A drone's camera can meet furniture edges and the floor lens first, and this part takes the knock and is pulled off by hand when worn. It fits a lens barrel 14.4 mm in diameter that stands 2.9 mm out of a camera face 19 mm across; measured from the barrel's front edge on the lens axis, the 12 mm glass lies 0.2 mm back, and a crossbar of the drone passes 11.7 mm below the axis when the camera is level. The lens sees 155 degrees corner to corner, which must stay clear, and 30,000 are made a year.

The guard has to absorb knocks and hold on without screws, so it is a soft ring, injection moulded in TPU. Its 14 mm bore is stretched over the 14.4 mm barrel, about 3%, and grips by itself. A taper at the rear end of the bore helps it on.

The ring is about 19 mm across, so its wall is roughly 2.5 mm at the rear. A brow at the top stands 0.6 mm ahead of the barrel and a chin at the bottom 0.8 mm. A flat wall meets these two before the glass. The brow covers only a short arc at the top, away from the picture's corners, where the view is widest. That the view stays clear is to be tested.

The chin reaches 10.9 mm below the axis, 0.8 mm short of the crossbar. A slot of 4.8 x 1.1 mm in its front gives a hold for pulling the guard off. The mould opens along the lens axis and parts at the rear face.

CAD program (FreeCAD, mm):

```python
"""Lens guard. The origin is the camera's tilt pivot: x runs rearward, z up, the lens axis lies at z = -3 and the barrel's front edge at x = -9.2."""

import math

import FreeCAD as App
import Part
from FreeCAD import Vector

DRAFT = 1
LENS_Z = -3
NOSE_X = -9.3
COLLAR_X = -6.3
BARREL_D = 14.4
HOOD_D, HOOD_BORE, CHIN_W, CHIN_DROP, CHIN_OUT = 19, 14, 7.4, 10.9, 0.7

# Everything is drawn in the YZ plane's own frame: (y, z, x). The guard is turned into place at the end.


def frustum(x1, r1, x2, r2):
    """A cone about the lens axis, from x1 to x2."""
    return Part.makeCone(r1, r2, x2 - x1, Vector(0, LENS_Z, x1))


def chin_outline(x):
    """The chin's outline at x, drawn in by the draft from the collar forward."""
    inset = (COLLAR_X - x) * math.tan(math.radians(DRAFT))
    bottom = LENS_Z - CHIN_DROP
    top = LENS_Z - BARREL_D / 2 + 0.8
    lean = math.atan2(1.3, top - bottom)

    # the lower corners' arcs keep their centres
    cy = CHIN_W / 2 - 1.6 * (1 - math.sin(lean)) / math.cos(lean)
    cz = bottom + 1.6
    r = 1.6 - inset
    middle = (math.pi / 2 + lean) / 2

    low = (cy, cz - r)
    mid = (cy + r * math.cos(middle), cz - r * math.sin(middle))
    side = (cy + r * math.cos(lean), cz - r * math.sin(lean))
    corner = (CHIN_W / 2 + 1.3 - inset * (1 + math.sin(lean)) / math.cos(lean), top - inset)

    low_r, mid_r, side_r, corner_r = [Vector(y, z, x) for y, z in (low, mid, side, corner)]
    low_l, mid_l, side_l, corner_l = [Vector(-y, z, x) for y, z in (low, mid, side, corner)]
    return Part.Wire([
        Part.LineSegment(low_l, low_r).toShape(),
        Part.Arc(low_r, mid_r, side_r).toShape(),
        Part.LineSegment(side_r, corner_r).toShape(),
        Part.LineSegment(corner_r, corner_l).toShape(),
        Part.LineSegment(corner_l, side_l).toShape(),
        Part.Arc(side_l, mid_l, low_l).toShape(),
    ])


hood = frustum(NOSE_X, (HOOD_D - 1.4) / 2, NOSE_X + 0.7, HOOD_D / 2).fuse(
    frustum(NOSE_X + 0.7, HOOD_D / 2, COLLAR_X, (HOOD_D + 0.3) / 2))

# a chin with a slot, to pull the guard off by
chin = Part.makeLoft([chin_outline(COLLAR_X), chin_outline(NOSE_X - CHIN_OUT)], True, True)
guard = hood.fuse(chin).removeSplitter()

slot_x = NOSE_X - CHIN_OUT
slot_z = LENS_Z - CHIN_DROP + 1.6
slot_r = 1.1 / 2
slot_half = (CHIN_W - 2.6) / 2 - slot_r
a = Vector(-slot_half, slot_z - slot_r, slot_x)
b = Vector(slot_half, slot_z - slot_r, slot_x)
c = Vector(slot_half, slot_z + slot_r, slot_x)
d = Vector(-slot_half, slot_z + slot_r, slot_x)
slot = Part.Face(Part.Wire([
    Part.LineSegment(a, b).toShape(),
    Part.Arc(b, Vector(slot_half + slot_r, slot_z, slot_x), c).toShape(),
    Part.LineSegment(c, d).toShape(),
    Part.Arc(d, Vector(-slot_half - slot_r, slot_z, slot_x), a).toShape(),
])).extrude(Vector(0, 0, 2.4))
guard = guard.cut(slot)

# a brow over the glass
brow = Part.makeCylinder(HOOD_D / 2 - 0.5, 1.5, Vector(0, LENS_Z, NOSE_X - 0.5))
brow = brow.common(Part.makeBox(HOOD_D, HOOD_D, 1.5, Vector(-HOOD_D / 2, LENS_Z + BARREL_D / 2 - 0.6, NOSE_X - 0.5)))
guard = guard.fuse(brow).removeSplitter()

# the bore is stretched over the lens barrel
bore = frustum(2 * NOSE_X, BARREL_D / 2 + 0.4, NOSE_X, BARREL_D / 2 + 0.1).multiFuse([
    frustum(NOSE_X, BARREL_D / 2 + 0.1, NOSE_X + 0.6, HOOD_BORE / 2),
    Part.makeCylinder(HOOD_BORE / 2, COLLAR_X - 0.5 - (NOSE_X + 0.6), Vector(0, LENS_Z, NOSE_X + 0.6)),
    frustum(COLLAR_X - 0.5, HOOD_BORE / 2, COLLAR_X, BARREL_D / 2 + 0.1),
]).removeSplitter()
guard = guard.cut(bore).removeSplitter()

# x to y, y to z, z to x
turn = App.Placement(Vector(0, 0, 0), App.Rotation(Vector(1, 1, 1), 120))
result = guard.transformed(turn.toMatrix())
Part.show(result)
```
